Foam discs, 32 mm in diameter and 4 mm thick, leave a toy launcher through a muzzle split on its centre plane. Please design the right half; we build 100,000 launchers a year.

Take u rearward along the barrel, w above the discs' middle plane and y from the split. Discs arrive flat, in a channel of half-width 16.8, and must not touch anything hard on the way out. The housing's front wall lies from u −6 to −4.2 down to w −17.5; below that its outside slopes back, to u 1 at w −30. Its opening has a half-width of 19.15 and runs from w −6.75 to 5.75. Behind the wall there is free room to u −0.8 and up to w 7.3, where a screw pillar of the housing stands. The housing closes round the muzzle from both sides.

The left half carries a 2.6 mm tapping screw at u −15, w −14, with its head on the left; it reaches 6 mm into the right half. A child may push down with 50 N on top of the muzzle at u −30.

Because the housing closes from the sides, the muzzle can hang by a flange and needs no screws to the housing. The flange is 2.6 mm thick, reaches 21.5 mm from the split and runs all round a neck that fits the opening with 0.15 mm.

The push bends the neck with 50 x 25 = 1,250 N mm. The neck is 38 x 12.2 mm outside and 34.4 x 9 mm inside, which gives only about 2 MPa. ABS is enough, moulded with 1.6 mm walls and parted on the split.

The slot leaves a disc 1.2 mm at each side, 2 mm above and 3 mm below. Ahead of u −30 it opens to a mouth 21 mm high. Ribs form the slot's floor and roof inside the round shell, so no thick plastic is needed there. Their draft takes them from 1.2 mm at the split to 1.6 mm at the shell, as thick as its wall, so faint sink lines may show outside. The screw cuts its thread in an 8 mm pilot in a pillar below the slot. The outside carries a sight, a lug, a lower rail and side windows.

The model, in build123d:

```python
"""Muzzle right. x is u and y is w; the half is drawn from the split toward +z and mirrored at the end, so that the brief's y runs along -z."""

import functools
import math
from build123d import *

THIN = 1.6  # covers and small shells
DRAFT = 1
RIB_DRAFT = 0.6
EDGE = 1.2  # lump()'s default edge radius; this part gives its own
LAP = 1.5  # the left half's screw hole is cut from this far beyond the split; not used in the right
SKIN = 0.95  # ribs and bosses end this far under the outside
LEFT, RIGHT = 1, -1
PILOT = 2.05
CLEAR = 2.8
WELL = 5.4
PILLAR = 7.8
SEAT = 2  # plastic under a screw's head
GRIP = 8  # depth of a pilot hole
MUZZLE_R, MUZZLE_FRONT, MUZZLE_BACK = 20.6, -38, -6.1
MOUTH_U, MOUTH_TOP, MOUTH_BOTTOM, SLOT_TOP, SLOT_BOTTOM, SLOT_Y = -30, 10, -11, 4, -5, 17.2
NECK_Y, NECK_FLANGE, NECK_END = 19, -3.9, -1.3
NECK_FLANGE_Y, NECK_FLANGE_W = 21.5, (-10, 7.2)  # runs all round the neck, behind the housing's wall
SIGHT = [(-36.5, 19.5), (-28.5, 35), (-25, 35), (-25.3, 31), (-17.5, 19.5)]
SIGHT_Y, SIGHT_SLOT, SIGHT_FLARE = 2.5, (-29, -25.5, 21.5, 27), 25
LUG_SIDE, LUG_Y = [(-29.5, -14), (-29.5, -25.5), (-27, -28), (-22, -28), (-19, -25.5), (-19, -14)], 9.4
RAIL_SIDE, RAIL_Y = [(-24, -16), (-24, -26.3), (-3, -26.3), (-6.5, -19), (-6.5, -16)], 6
MUZZLE_WINDOW_U, MUZZLE_WINDOW_L, MUZZLE_WINDOW_H = -19.5, 13, 5.6
MUZZLE_SCREW = (-15, -14)


def tan(angle):
    return math.tan(math.radians(angle))


def set_in(points, inset):
    """The corners of a polygon whose sides have moved in by inset; a side that shrinks to nothing drops out."""
    sides = [(Vector(a), (Vector(b) - Vector(a)).normalized()) for a, b in zip(points, [*points[1:], points[0]])]
    hand = math.copysign(1, sum(Vector(a).cross(Vector(b)).Z for a, b in zip(points, [*points[1:], points[0]])))
    sides = [(at + Vector(-way.Y, way.X) * hand * inset, way) for at, way in sides]
    while True:
        corners = [p + u * ((q - p).cross(v).Z / u.cross(v).Z) for (p, u), (q, v) in zip([sides[-1], *sides], sides)]
        lengths = [(b - a).dot(way) for a, b, (_, way) in zip(corners, [*corners[1:], corners[0]], sides)]
        if min(lengths) > 0.8:
            return [(p.X, p.Y) for p in corners]
        del sides[lengths.index(min(lengths))]


def outline(points, inset=0, radius=0):
    """A polygon, set in by inset, with corners of that radius."""
    with BuildSketch() as shape:
        Polygon(*(set_in(points, inset) if inset else points), align=None)
        if radius:
            fillet(shape.vertices(), radius)
    return shape.sketch


def oblong(x0, x1, y0, y1, radius=0):
    return outline([(x0, y0), (x1, y0), (x1, y1), (x0, y1)], radius=radius)


def rounds(points, d):
    with BuildSketch() as shape:
        with Locations(*points):
            Circle(d / 2)
    return shape.sketch


def stroke(points, width):
    """A line of that width through the points, with round ends."""
    with BuildSketch() as shape:
        for a, b in zip(points, points[1:]):
            SlotCenterPoint(((a[0] + b[0]) / 2, (a[1] + b[1]) / 2), b, width)
    return shape.sketch


def prism(sketch, z0, z1, angle=DRAFT, mode=Mode.ADD):
    """The sketch drawn from z0 to z1, narrowing by the draft angle on its way."""
    base = Plane(origin=(0, 0, z0), z_dir=(0, 0, z1 - z0))
    solids = []
    for face in sketch.faces():
        with BuildPart() as one:
            extrude(face.moved(Pos(0, 0, z0)), abs(z1 - z0), dir=base.z_dir)
            if angle:
                draft([f for f in one.faces() if f.bounding_box().size.Z > 0.01], base, angle)
        solids += one.solids()
    return add(solids, mode=mode)


def rib(sketch, tip, root, mode=Mode.ADD):
    """A rib or a pocket: the sketch is its size at the tip, and it widens toward the root."""
    return prism(sketch, tip, root, -RIB_DRAFT, mode)


def boss(points, d, tip, root, mode=Mode.ADD):
    return rib(rounds(points, d), tip, root, mode)


def bore(points, d, z0, z1, lead=0):
    """Straight holes from z0 to z1, with a lead-in at z0."""
    prism(rounds(points, d), z0, z1, 0, Mode.SUBTRACT)
    if lead:
        prism(rounds(points, d + 2 * lead), z0, z0 + math.copysign(lead, z1 - z0), 45, Mode.SUBTRACT)


def pilots(points, z0, z1):
    """Holes for tapping screws, which narrow from their lead-in at z0."""
    prism(rounds(points, PILOT), z0, z1, RIB_DRAFT, Mode.SUBTRACT)
    prism(rounds(points, PILOT + 0.6), z0, z0 + math.copysign(0.4, z1 - z0), 45, Mode.SUBTRACT)


def trim_to_section(section, inset):
    """Keeps what lies inside a cross-section of (half-width, height) points, mirrored about the parting."""
    both = [(-z, y) for z, y in section] + [(z, y) for z, y in section[::-1] if z]
    extrude(Plane.ZY * outline(both, inset), 400, both=True, mode=Mode.INTERSECT)


def soften(part, radius, crease=8):
    """Rounds the sharp edges, but not those on the parting; shallow creases stay."""
    normals = {}
    for face in part.faces():
        for edge in face.edges():
            normals.setdefault(edge, []).append(face.normal_at(edge @ 0.5))
    fillet([e for e, n in normals.items() if e.bounding_box().max.Z > 0.01 and n[0].get_angle(n[-1]) > crease], radius)


@functools.cache
def _lump(side, half_width, inset, section, edge):
    with BuildPart() as lump:
        prism(outline(side, inset), 0, half_width - inset)
        if section:
            trim_to_section(section, inset)
        if edge and not inset:
            soften(lump, edge)
    return lump.part


def lump(side, half_width, inset, section=(), edge=EDGE):
    """Half of a faceted form: its side view drawn out from the parting, and cut to its cross-section."""
    return _lump(tuple(side), half_width, inset, tuple(section), edge)


def handed(part, side):
    """The half for the right is the mirror image of the one drawn."""
    with BuildPart() as piece:
        add(part)
        if side == RIGHT:
            mirror(about=Plane.XY, mode=Mode.REPLACE)
    return piece.part


@functools.cache
def muzzle_form(inset):
    with BuildPart() as form:
        Cylinder(MUZZLE_R - inset, 120, rotation=(0, 90, 0))
        prism(oblong(MUZZLE_FRONT - 8 * bool(inset), MUZZLE_BACK - inset, -30, 30), 0, 30, mode=Mode.INTERSECT)
        if not inset:
            fillet([e for e in form.edges() if e.geom_type != GeomType.LINE], 0.5)
        add(lump(LUG_SIDE, LUG_Y, inset, edge=0.6))
        add(lump(RAIL_SIDE, RAIL_Y, inset, edge=0.6))
    return form.part


def pillars(points, top):
    boss(points, PILLAR, 0, top)


def screw_wells(points, side, top):
    """The screw enters by a well in the left half, and cuts its thread in the right."""
    if side == LEFT:
        boss(points, WELL, SEAT, top, Mode.SUBTRACT)
        bore(points, CLEAR, -LAP, SEAT)
    else:
        boss(points, WELL, GRIP + 1.5, top, Mode.SUBTRACT)
        pilots(points, 0, GRIP)


@functools.cache
def muzzle_slot():
    with BuildPart() as slot:
        prism(oblong(MUZZLE_BACK - 3, NECK_END + 0.5, SLOT_BOTTOM, SLOT_TOP), 0, SLOT_Y, RIB_DRAFT)
    return slot.part


side = RIGHT

face, t = MUZZLE_FRONT + 1.2, 1.2
with BuildPart() as fittings:
    for way, mouth, slot in ((1, MOUTH_TOP, SLOT_TOP + 0.05), (-1, MOUTH_BOTTOM, SLOT_BOTTOM - 0.05)):
        rim = way * (MUZZLE_R + 1)
        front = [(face, rim), (face, mouth), (MOUTH_U, mouth), (MOUTH_U, slot), (MUZZLE_BACK, slot)]
        back = [(MUZZLE_BACK, slot + way * t), (MOUTH_U + t, slot + way * t), (MOUTH_U + t, mouth + way * t), (face + t, mouth + way * t), (face + t, rim)]
        rib(outline(front + back), 0, MUZZLE_R)
    pillars([MUZZLE_SCREW], MUZZLE_R)
    add(muzzle_form(SKIN), mode=Mode.INTERSECT)
with BuildPart() as grooves:
    for w in (MOUTH_TOP, -MOUTH_TOP):
        prism(stroke([(MUZZLE_FRONT + 4.5, w), (MUZZLE_BACK - 2, w)], 1.2), 10, MUZZLE_R, 0)
    add(muzzle_form(0.5), mode=Mode.SUBTRACT)
with BuildPart() as half:
    add(muzzle_form(0))
    add(grooves.part, mode=Mode.SUBTRACT)
    prism(outline(SIGHT), 0, SIGHT_Y)
    prism(outline([(u, max(w, MUZZLE_R - 0.4)) for u, w in (SIGHT[0], (-26.5, 34.5), SIGHT[-1])], 1.1), SIGHT_Y - 0.4, SIGHT_Y, 0, Mode.SUBTRACT)
    front, back, foot, top = SIGHT_SLOT
    flare = SIGHT_Y * tan(SIGHT_FLARE)
    extrude(Plane.XZ.offset(-top) * outline([(front, 0), (back, 0), (back + flare, SIGHT_Y), (front - flare, SIGHT_Y)]), top - foot, dir=(0, -1, 0), mode=Mode.SUBTRACT)
    prism(oblong(MUZZLE_BACK - 1, NECK_END - 1, SLOT_BOTTOM - THIN, SLOT_TOP + THIN), 0, NECK_Y)  # neck
    prism(oblong(NECK_FLANGE, NECK_END, *NECK_FLANGE_W), 0, NECK_FLANGE_Y, RIB_DRAFT)
    add(muzzle_form(THIN), mode=Mode.SUBTRACT)
    add(fittings.part)
    add(muzzle_slot(), mode=Mode.SUBTRACT)
    with BuildSketch(Plane.XY.offset(SLOT_Y + 0.5)):
        with Locations((MUZZLE_WINDOW_U, 0), (MUZZLE_FRONT + 5 - MUZZLE_WINDOW_L / 2, 0)):
            RectangleRounded(MUZZLE_WINDOW_L, MUZZLE_WINDOW_H, 2.4)
    extrude(amount=5, mode=Mode.SUBTRACT)
    screw_wells([MUZZLE_SCREW], side, MUZZLE_R)

result = handed(half.part, side)
```
